- Works in one jaw of a tool-changer arm: it gives way as a holder swings in, then keeps it there.
- Datum: the arm's turning axis. x runs to the holder's axis at x = 340 mm; z = 0 is the arm's top face.
- Way in the arm: 14.2 mm wide, 8.1 mm deep, centred on y = 28, under a cover. A side pocket for the spring and what it pushes on reaches to y = 5; its end at x = 212 stops the slide toward the holder.
- Holder: flange 98.4 mm across, underside at z = -5.6; below it the body is 70 mm across.
- Spring: 7.6 mm across, along y = 13, pushing toward the holder with about 50 N from its end at x = 200.
- Lock pin at x = 59, y = 28: a 6 mm stem, with a 12 mm collar that rises behind the slide once the arm has dropped.
- Stroke: 10 mm back, ended by the stem.
- Load: 300 N m on two tools at 340 mm is 440 N a holder, about 770 N along the slide.
- Chips and coolant; 80 a year.

The slide is a bar 14 mm wide and 8 mm thick, leaving 0.1 mm of play each side and in height.

- **Nose:** fully rounded, so the flange can push it back on entry. That takes about 9 mm of the 10 mm stroke, because the holder comes in on an arc. Below it a 2.3 mm lip reaches 5 mm further, under the flange with 0.2 mm to spare, as a catch if the holder sags.
- **Lug:** at x = 200 it reaches sideways across the spring's axis.
- **Tail:** a 6.5 mm slot straddles the stem and ends the stroke against it. The two prongs stop about 0.2 mm short of the raised collar with a holder in place, so the lock slips in freely yet leaves little slack. 770 N on 2 x 3.75 x 8 mm is only 13 N/mm² in the prongs. The round collar meets just their inner edges, though, with about 460 N each along 6 mm: edge and collar bed into each other. A land 0.08 mm wide carries it at just under 1000 N/mm², so this adds at most about 0.04 mm of slack.

Sliding wear matters more than strength, so it is milled from heat-treated 42CrMo4, ground to thickness, nitrided and blackened.

The part in OpenSCAD (millimetres):

```openscad
// Jaw slide. z = 0 here is the holder's gauge line, 13.5 above the arm's top face.

$fn = 96;

CHANGER_X = -680;
ARM_R = -CHANGER_X / 2;
ARM_ZS = [-44, -13.5];
HOLDER_R = 49.2;
HOLDER_ZS = [-19.1, -3.2];
RIB_PLAY = 0.1;
SLIDE_Y = 28;
SLIDE_W = 14;
SLIDE_T = 8;
SLIDE_STROKE = 10;
SLIDE_TAIL = 64.6;
SLIDE_LUG = [200, 212];
SLIDE_PLAY = 0.1;
JAW_SPRING_Y = 13;
SLIDE_PRESS = 0.3;
SLIDE_LIP = 5;
SLIDE_NOSE = ARM_R - sqrt(pow(HOLDER_R + SLIDE_W / 2 - SLIDE_PRESS, 2) - pow(SLIDE_Y, 2)) + SLIDE_W / 2;
SLIDE_Z = ARM_ZS[1] - SLIDE_T - SLIDE_PLAY;
LOCK_X = 59;
LOCK_STEM = 6;
LUG_R = 3.5;
TAIL_R = 1;
eps = 0.01;


function pair(half, middle = 0) = [middle - half, middle + half];


// A rectangle from (u0, v0) to (u1, v1), its corners rounded by r.
module oblong(u0, u1, v0, v1, r) {
    hull()
        for (u = [u0 + r, u1 - r], v = [v0 + r, v1 - r])
            translate([u, v]) circle(r);
}


// A jaw slide with its lug.
module slide_outline() {
    ys = pair(SLIDE_W / 2, SLIDE_Y);
    side = JAW_SPRING_Y - 7;

    // fillets the inner corners between lug and bar
    offset(r = -LUG_R) offset(delta = LUG_R) {
        hull() {
            oblong(SLIDE_TAIL, SLIDE_LUG[0], ys[0], ys[1], TAIL_R);
            oblong(SLIDE_LUG[1], SLIDE_NOSE, ys[0], ys[1], SLIDE_W / 2);
        }
        oblong(SLIDE_LUG[0], SLIDE_LUG[1], side, SLIDE_Y, LUG_R);
    }
}


module slide() {
    ys = pair(SLIDE_W / 2, SLIDE_Y);
    slot_r = LOCK_STEM / 2 + 0.25;
    slot_ys = pair(slot_r, SLIDE_Y);

    difference() {
        union() {
            translate([0, 0, SLIDE_Z])
                linear_extrude(SLIDE_T) slide_outline();

            // lip under the holder
            translate([0, 0, SLIDE_Z])
                linear_extrude(HOLDER_ZS[0] - 2 * RIB_PLAY - SLIDE_Z)
                    oblong(SLIDE_NOSE - 2 * SLIDE_W, SLIDE_NOSE + SLIDE_LIP, ys[0], ys[1], SLIDE_W / 2);
        }

        // slot for the lock's stem, open at the tail
        translate([0, 0, SLIDE_Z - eps])
            linear_extrude(-SLIDE_Z + eps)
                oblong(0, LOCK_X + SLIDE_STROKE + LOCK_STEM / 2, slot_ys[0], slot_ys[1], slot_r);
    }
}


slide();
```
